The first gear of a micro servo sits on the motor's 0.8 mm shaft and drives a wheel 5.8 mm away, stepping the speed down 5.44 times. Measured from the motor's front face, the shaft ends at 4.1 mm and has a knurl, 0.88 mm over its points, from 1.15 to 2.85 mm; the motor's nose is 0.5 mm high. The driven wheel has 49 teeth of module 0.2, pressure angle 20 degrees, profile shift -0.4, and lies between 1.5 and 2.3 mm. Above it on the same axis turns a 10.22 mm wheel, whose underside is at 3.85 mm. The pinion runs at 31,000 rpm and carries 0.45 mN m at stall, in grease. The wheel is lowered into mesh from above. 300,000 are needed yearly.

A 49-tooth wheel and a 5.44 step give nine teeth. So few would be badly undercut, so the profile is shifted outward by 0.4. That balances the wheel's -0.4 and keeps the 5.8 mm centre distance.

The tooth load is only 0.45 mN m / 0.9 mm = 0.5 N. Moulded nylon carries it and runs quietly at this speed.

The pinion is 2.0 mm long although the wheel is only 0.8 mm thick, because the extra length covers the whole knurl. Placed from 1.0 to 3.0 mm, it clears the motor's nose by 0.5 mm and the wheel above by 0.85 mm.

The bore is 0.79 mm, and the knurl bites into it to carry the torque. About 0.28 mm of nylon remains between the knurl's points and the tooth roots. The teeth are chamfered at the upper end, where the wheel drops in.

The part in FreeCAD (millimetres):

```python
"""Motor pinion, from its lower end, which sits 1.0 mm above the motor's front face."""

import math
import FreeCAD as App
import Part
from FreeCAD import Vector

LEAD_IN = 0.15
FINE = 0.2
MOTOR_PINION = (FINE, 9, 0.4, 2.32)
PRESSURE_ANGLE, BACKLASH, CLEARANCE = 20, 0.03, 0.06  # the last lies under the mate's tips
PINION_FACE = 2.0
LIGHT_PRESS = 0.01
MOTOR_SHAFT_D = 0.8


def polar(radius, angle):
    return Vector(radius * math.cos(angle), radius * math.sin(angle), 0)


def gear_outline(module, teeth, shift, tip_d):
    """Involute spur teeth with full round roots; the first stands on +X."""
    alpha, pitch = math.radians(PRESSURE_ANGLE), 2 * math.pi / teeth
    base, root, tip = module * teeth / 2 * math.cos(alpha), module * (teeth / 2 - 1 + shift) - CLEARANCE, tip_d / 2
    foot = max(base, root + module / 4)

    def half_tooth(radius):
        roll = math.acos(base / radius)
        on_pitch_circle = (math.pi / 2 + 2 * shift * math.tan(alpha) - BACKLASH / 2 / module) / teeth
        return on_pitch_circle + (math.tan(alpha) - alpha) - (math.tan(roll) - roll)

    edges = []
    for k in range(teeth):
        middle = k * pitch
        rising, falling = [
            [polar(r, middle + side * half_tooth(r)) for r in (foot, (foot + tip) / 2, tip)]
            for side in (-1, 1)
        ]
        edges += [
            Part.Arc(*rising).toShape(),
            Part.LineSegment(rising[-1], falling[-1]).toShape(),
            Part.Arc(*reversed(falling)).toShape(),
            Part.Arc(falling[0], polar(root, middle + pitch / 2), polar(foot, middle + pitch - half_tooth(foot))).toShape(),
        ]
    return Part.Face(Part.Wire(edges))


def tooth_lead_in(tip_d, z):
    """The ring that chamfers a pinion's teeth at their upper end, where the next wheel drops into mesh."""
    inner = Vector(tip_d / 2 - LEAD_IN, 0, z)
    profile = Part.makePolygon([
        inner,
        Vector(tip_d / 2 + LEAD_IN, 0, z - 2 * LEAD_IN),
        Vector(tip_d / 2 + LEAD_IN, 0, z),
        inner,
    ])
    return Part.Face(profile).revolve(Vector(0, 0, 0), Vector(0, 0, 1), 360)


def rims(part, z, diameter):
    """The round edges of that diameter at that height, about the axis."""
    return [
        e for e in part.Edges
        if isinstance(e.Curve, Part.Circle)
        and (e.Curve.Center - Vector(0, 0, z)).Length < 1e-3
        and abs(2 * e.Curve.Radius - diameter) < 0.01
    ]


pinion = gear_outline(*MOTOR_PINION).extrude(Vector(0, 0, PINION_FACE))
pinion = pinion.cut(tooth_lead_in(MOTOR_PINION[-1], PINION_FACE))
pinion = pinion.cut(Part.makeCylinder((MOTOR_SHAFT_D - LIGHT_PRESS) / 2, PINION_FACE))
pinion = pinion.makeChamfer(LEAD_IN / 2, rims(pinion, 0, MOTOR_SHAFT_D - LIGHT_PRESS))

result = pinion
Part.show(result)
```
